A sealed plastic electronics box on the robot holds two motor drivers that give off 11 W together. Its floor measures 180 x 220 mm with 10 mm corners. Datum is the floor's middle. A 70 x 112 mm window in it is centred at x = -40, y = -18, with a 4 mm wide gasket around it. Close that window from below and get the heat out to the air.

Inside the box, blind bosses for 2.9 mm screws stand at x = -83.5 and 3.5, each at y = -70, -18 and 34, and at x = 80, y = -85 and 85. The drivers' metal mount will be bonded to your part through the window. A brush cover below can rise to 7.8 mm under the floor. Hosed daily; the box must hold IP65. Number needed: 40 a year.

The part is a seal and a radiator, so I use a flat aluminium sheet over the whole floor: 180 x 220 x 2.5 mm with 10 mm corners, laser-cut from 5052-H32 and anodised.

Area is what sheds the heat. At about 17 W/m²K from the underside, in a light wind of 2 m/s, 0.0396 m² loses 11 W at 16 K above the air. A plate just covering the gasket, 78 x 120 mm, would run near 70 K. In still air the underside sheds only about 8 W/m²K, and the whole plate runs near 35 K. The 16 K and the 35 K are estimates, to be measured in the first box.

All eight holes are 3.4 mm and lie outside the gasket, so no screw can leak into the box. Six stand along the window's long sides and press the gasket; the two at x = 80 hold the far side.

With 2.4 mm screw heads the plate takes 4.9 mm of the 7.8 mm below the floor, so it needs no countersinks.

The part in FreeCAD (millimetres):

```python
"""Heat plate; z = 0 is its underside, 2.5 below the box's floor. No hole passes it inside its gasket. It lies in the shade over the wet brush cover, and sheds the drivers' 11 W at about 16 K above the air in a light wind, 35 K in still air."""

import FreeCAD as App
import Part
from FreeCAD import Vector

CLEAR = {3: 3.4, 4: 4.5, 5: 5.5, 6: 6.6}  # clearance holes, ISO 273
BOX = (180, 220, 67)
BOX_R = 10
SINK_T = 2.5
SINK_SCREWS = [(x, y) for x in (-83.5, 3.5) for y in (-70, -18, 34)] + [(80, -85), (80, 85)]  # into blind bosses outside its gasket

plate = Part.makeBox(BOX[0], BOX[1], SINK_T, Vector(-BOX[0] / 2, -BOX[1] / 2, 0))
plate = plate.makeFillet(BOX_R, [e for e in plate.Edges if e.BoundBox.ZLength > SINK_T / 2])
holes = [Part.makeCylinder(CLEAR[3] / 2, SINK_T + 2, Vector(x, y, -1)) for x, y in SINK_SCREWS]
plate = plate.cut(holes)

result = plate
Part.show(result)
```
